- Holds a drone's motor at the end of an arm and houses its speed controller.
- Datum: motor axis crossing the arm's axis.
- Motor: 66 mm across, on a 60 mm foot 2.5 mm high that is seated at +11, four M3 screws on a 32 mm circle. Its leads come down 33.5 mm to one side through a 14 x 6 mm grommet.
- Arm: a 33.7 mm sleeve ends 70 mm from the motor axis. Its M3 threads lie at 73 and 89 mm, 45° to each side of the bottom. A foam plug, 4 mm when squeezed, goes against its end. The hull's skin can grow to 104.3 mm.
- Below: a 78 mm cover at -15 with a 1 mm gasket, four M2.5 screws on radius 34.5, and a 36 x 56 mm controller standing 12 mm up from it.
- 42 N of thrust, 1.3 N m of torque. IP54. 1,200 a year.

Thrust puts 42 N x 73 mm = 3.1 N m on the neck at its nearer screws. In a 36 mm tube with a 1.1 mm wall that is only 3 MPa, so mass and accurate seats decide the shape, not strength. I mill it from 6061 in one piece: neck, motor seat and housing stay true to each other, and the metal spreads heat.

The housing is 78 mm across with 1.2 mm walls and a 2 mm roof. Inside, steps follow the outer cone so that it doesn't stay thick. Four bosses take the cover's screws, and 1 mm pads on them set the gasket's squeeze.

The neck is bored to 33.8 mm and starts 103.7 mm out, clear of the skin. Its four 3.1 mm screw holes fit closely, which clocks the motor upright. Behind the plug's seat a stepped passage leads the cables into the housing. Shallow counterbores round the motor screws hold O-rings.

The part in build123d (millimetres):

```python
"""Pod."""

from collections import namedtuple
from functools import cache
from build123d import *

ROTOR_R = 550
ARM_D = 36
ARM_END = 446
SLEEVE_D = 33.7
SLEEVE_END = 480
SCREW_LEAN = 45  # screws under the arm stand this far from plumb
NECK_SCREWS_R = (461, 477)
POD_D, POD_WALL, POD_TOP_D = 78, 1.2, 66
POD_BOTTOM, POD_SHOULDER, POD_TOP = -14, 3, 11
POD_ROOF = 2
POD_STEPS = ((74, 3.6), (72, 5), (70, 6.3), (68, 7.6), (66, POD_TOP - POD_ROOF))  # diameter and height inside the cone
NECK_END = ARM_END + 0.3 - ROTOR_R
NECK_BLEND, NECK_RAMP_TOP, NECK_RAMP_BOTTOM = 3.5, (-55, -31), (-55, -41)
NECK_SEAL = 4
NECK_BORE, NECK_FLOOR, NECK_SCREW_HOLE = SLEEVE_D + 0.1, SLEEVE_END + NECK_SEAL - ROTOR_R, 3.1  # close holes clock the pod
NECK_WAYS = ((32, 0, -53), (30.5, 0, -50.5), (29, 0, -47.5), (27.5, 0, -45), (26, 0, -42.5), (24.5, -0.5, -38.5), (22, -1.5, -28))  # diameter, height and end of the stepped way to the room
COVER_SCREW_R, COVER_BOSS_D = 34.5, 6.4
BOOT_Y, BOOT = -33.5, (14, 6)
GASKET_T = 1
GASKET_STOP_D = 4.2
SCREW_RING_SEAT = (5.5, 0.75)
COVER_Z = POD_BOTTOM - GASKET_T
MOTOR_PCD = 32
PITCH = {2: 0.4, 2.5: 0.45, 3: 0.5, 4: 0.7, 8: 1.25}
UP, DOWN = (Align.CENTER, Align.CENTER, Align.MIN), (Align.CENTER, Align.CENTER, Align.MAX)
FLIP = Rot(180, 0, 0)
Bore = namedtuple("Bore", "place d depth tap flat sink reamed", defaults=(0, False, 0, False))


def facing(at, way, x=None):
    return Location(Plane(at, x_dir=x, z_dir=way))


def around(r, angles, z=0):
    return [Rot(0, 0, a) * Pos(r, 0, z) for a in angles]


def under_arm(xs, r):
    """Screw places on both sides under an arm that runs along X."""
    return [Pos(x, 0, 0) * Rot(180 + lean, 0, 0) * Pos(0, 0, r) for x in xs for lean in (-SCREW_LEAN, SCREW_LEAN)]


def bore(holes):
    for hole in holes:
        with Locations(hole.place):
            Cylinder(hole.d / 2, hole.tap or hole.depth, align=DOWN, mode=Mode.SUBTRACT)
            if 0 < hole.tap < hole.depth:
                Cylinder((hole.d - PITCH[hole.d]) / 2, hole.depth, align=DOWN, mode=Mode.SUBTRACT)
            if hole.sink:
                with Locations((0, 0, 1)):
                    Cone(0, hole.sink / 2 + 1, hole.sink / 2 + 1, align=DOWN, mode=Mode.SUBTRACT)


def disc(d, z0, z1, mode=Mode.ADD):
    with Locations((0, 0, z0)):
        Cylinder(d / 2, z1 - z0, align=UP, mode=mode)


def outline(points, plane=Plane.XZ):
    with BuildSketch(plane) as sketch:
        with BuildLine():
            Polyline(*points, close=True)
        make_face()
    return sketch.sketch


DIAGONALS = (45, 135, 225, 315)
NECK_XS = [r - ROTOR_R for r in NECK_SCREWS_R]
COVER_SCREWS = around(COVER_SCREW_R, DIAGONALS)
MOTOR_SCREWS = around(MOTOR_PCD / 2, DIAGONALS)
POD_HOLES = [*[Bore(Pos(0, 0, COVER_Z) * p * FLIP, 2.5, 8.5, 6.5) for p in COVER_SCREWS],
             *[Bore(Pos(0, 0, POD_TOP) * p, *SCREW_RING_SEAT, flat=True) for p in MOTOR_SCREWS],
             *[Bore(Pos(0, 0, POD_TOP) * p, 3.4, 3) for p in MOTOR_SCREWS],
             *[Bore(facing((NECK_FLOOR, 0, z), (-1, 0, 0)), d, end - NECK_FLOOR, flat=True) for d, z, end in NECK_WAYS],
             *[Bore(p, NECK_SCREW_HOLE, 3) for p in under_arm(NECK_XS, ARM_D / 2)]]


def pod_room(d):
    """The room for the speed controller, between the cover's four bosses."""
    with BuildSketch() as room:
        Circle(d / 2)
        with Locations(*COVER_SCREWS):
            with Locations((5, 0)):
                SlotCenterToCenter(10, COVER_BOSS_D, mode=Mode.SUBTRACT)
        offset(amount=-3.1)
        offset(amount=3.1)
    return room.sketch


@cache
def make_pod():
    slope = (POD_D - POD_TOP_D) / 2 / (POD_TOP - POD_SHOULDER)
    r = ARM_D / 2
    with BuildPart() as pod:
        with BuildSketch(Plane.XZ) as section:
            Polygon((0, -28), (POD_D / 2, -28), (POD_D / 2, POD_SHOULDER), (POD_D / 2 - slope * (26 - POD_SHOULDER), 26), (0, 26), align=None)
            fillet(section.vertices().sort_by_distance((POD_D / 2, POD_SHOULDER))[0], 2)
        revolve(axis=Axis.Z)
        with Locations(facing((NECK_END, 0, 0), (1, 0, 0), (0, 0, -1))):
            Cylinder(r, -NECK_END - 10, align=UP)
        fillet(pod.edges().filter_by(GeomType.BSPLINE), NECK_BLEND)
        side = [(NECK_END, -r - 1), (NECK_RAMP_BOTTOM[0] - 3, -r - 1), (NECK_RAMP_BOTTOM[1], POD_BOTTOM), (POD_D, POD_BOTTOM),
                (POD_D, POD_TOP), (NECK_RAMP_TOP[1], POD_TOP), (NECK_RAMP_TOP[0] - 3, r + 1), (NECK_END, r + 1)]
        extrude(outline([(x - (x == NECK_END), z) for x, z in side]), POD_D, both=True, mode=Mode.INTERSECT)
        for d, top in ((POD_D - 2 * POD_WALL, POD_SHOULDER - 1), *POD_STEPS):
            extrude(pod_room(d).moved(Pos(0, 0, POD_BOTTOM)), top - POD_BOTTOM, dir=(0, 0, 1), mode=Mode.SUBTRACT)
        with Locations(facing((NECK_END, 0, 0), (1, 0, 0))):
            Cylinder(NECK_BORE / 2, NECK_FLOOR - NECK_END, align=UP, mode=Mode.SUBTRACT)
            Cone(NECK_BORE / 2 + 0.5, NECK_BORE / 2, 0.5, align=UP, mode=Mode.SUBTRACT)
        with BuildSketch(Plane.XY.offset(POD_SHOULDER - 2)):
            with Locations((0, BOOT_Y)):
                SlotOverall(*BOOT)
        extrude(amount=POD_TOP, mode=Mode.SUBTRACT)
        with Locations(*COVER_SCREWS):
            disc(GASKET_STOP_D, COVER_Z, POD_BOTTOM)
        bore(POD_HOLES)
    return pod.part


result = make_pod()
```
